Inside the outer segment of each prosthetic finger we need a metal bone that joins the plastic fingertip to the middle joint. Datum: the joint pin; z toward the tip, y toward the back of the finger.

The pin is 3 mm and runs in the inner segment's bushes, which leave 7.8 mm between their flanges. A link 3 mm thick, with a 5.5 mm round eye, curls the segment through a 2 mm pin at y 2.4, z −5. The joint turns 100°. Both pins are to be held fast in your part.

The plastic shell starts about 6 mm from the pin. At z 17 it is 12.2 mm wide and reaches from y −5.4 to 7.3.

In a grip the pad bears 15 N at z 39, square to the finger, which puts 164 N on the link. Worst load is a push on the pad of the straight finger, which then lies against a stop at its base: 100 N at the same place, which puts 1.06 kN on the link. Expect sweat. Quantity: 800 a year.

The joint end has to be slim and carry two close pins, so it needs metal. 7075-T6 is milled and slit from one side, faced from the other, and anodised.

The part is 7.6 mm wide, 0.1 mm a side less than the room between the flanges. A 3.2 mm slot, cut to z 4.5, makes two cheeks with the curling link between them. The ends are round, 3.3 mm in radius about the joint pin and 2.2 mm about the link's pin, so they clear their neighbours as the joint turns. The joint pin's hole is reamed to 2.99 mm for a light press.

A plain shank, 6 mm deep, runs to z 20. That gives about 14 mm of length inside the shell for epoxy.

Bending is about equally high at the joint pin's hole and where the slot ends. At the slot's end 100 x 34.5 = 3450 N mm falls on two cheeks, 4.4 mm wide together and 6 mm deep, or 131 MPa. The alloy yields at about 500 MPa.

The model, in FreeCAD:

```python
"""Fingertip core. Its two cheeks show at the bent knuckle; its shank stands in the outer shell."""

import math
import FreeCAD as App
import Part
from FreeCAD import Vector

X = Vector(1, 0, 0)
PRESS = 0.01  # a 3 mm pin (m6) has its hole reamed this much under; a 2 mm pin (p6) is this much over its hole
COUPLER_HEAD = (2.4, -5)
FORK_W, FORK_SLOT, FORK_R, FORK_LUG_R = 7.6, 3.2, 3.3, 2.2
JOINT_PIN, LINK_PIN = 3, 2
CORE_L, CORE_SLOT_END = 20, 4.5
CORE_SHANK = (-2.5, 3.5)


def way(angle):
    return Vector(0, math.cos(math.radians(angle)), math.sin(math.radians(angle)))


def belt(*wheels):
    """A face drawn counter-clockwise round circles (u, v, radius); a negative radius is a hollow, none a corner."""
    centres, radii, runs, edges = [Vector(0, *w[:2]) for w in wheels], [w[2] if len(w) > 2 else 0 for w in wheels], [], []
    for k in range(len(wheels)):
        span = centres[k] - centres[k - 1]
        out = math.degrees(math.atan2(span.z, span.y) - math.acos((radii[k - 1] - radii[k]) / span.Length))
        runs.append((centres[k - 1] + way(out) * radii[k - 1], centres[k] + way(out) * radii[k], out))
    for k, (start, end, out) in enumerate(runs):
        edges.append(Part.LineSegment(start, end).toShape())
        following = runs[(k + 1) % len(runs)]
        if radii[k]:
            sweep = (following[2] - out) % 360 if radii[k] > 0 else -((out - following[2]) % 360)
            edges.append(Part.Arc(end, centres[k] + way(out + sweep / 2) * radii[k], following[0]).toShape())
    return Part.Face(Part.Wire(edges))


def across(face, width):
    """A side view (y, z) drawn out to a width."""
    return face.translated(X * (-width / 2)).extrude(X * width)


def cross_hole(point, width, d):
    return Part.makeCylinder(d / 2, width + 2, Vector(-width / 2 - 1, *point), X)


def core_side():
    low, high = CORE_SHANK
    return belt((*COUPLER_HEAD, FORK_LUG_R), (high + 5, 3, -5), (high - 1.5, CORE_L - 1.5, 1.5), (low + 1.5, CORE_L - 1.5, 1.5), (low - 5, 5, -5), (0, 0, FORK_R))


CORE_HOLES = [cross_hole((0, 0), FORK_W, JOINT_PIN - PRESS), cross_hole(COUPLER_HEAD, FORK_W, LINK_PIN)]

core = across(core_side(), FORK_W)
core = core.cut(Part.makeBox(FORK_SLOT, 20, CORE_SLOT_END + 12, Vector(-FORK_SLOT / 2, -10, -12)))
for hole in CORE_HOLES:
    core = core.cut(hole)

result = core
Part.show(result)
```
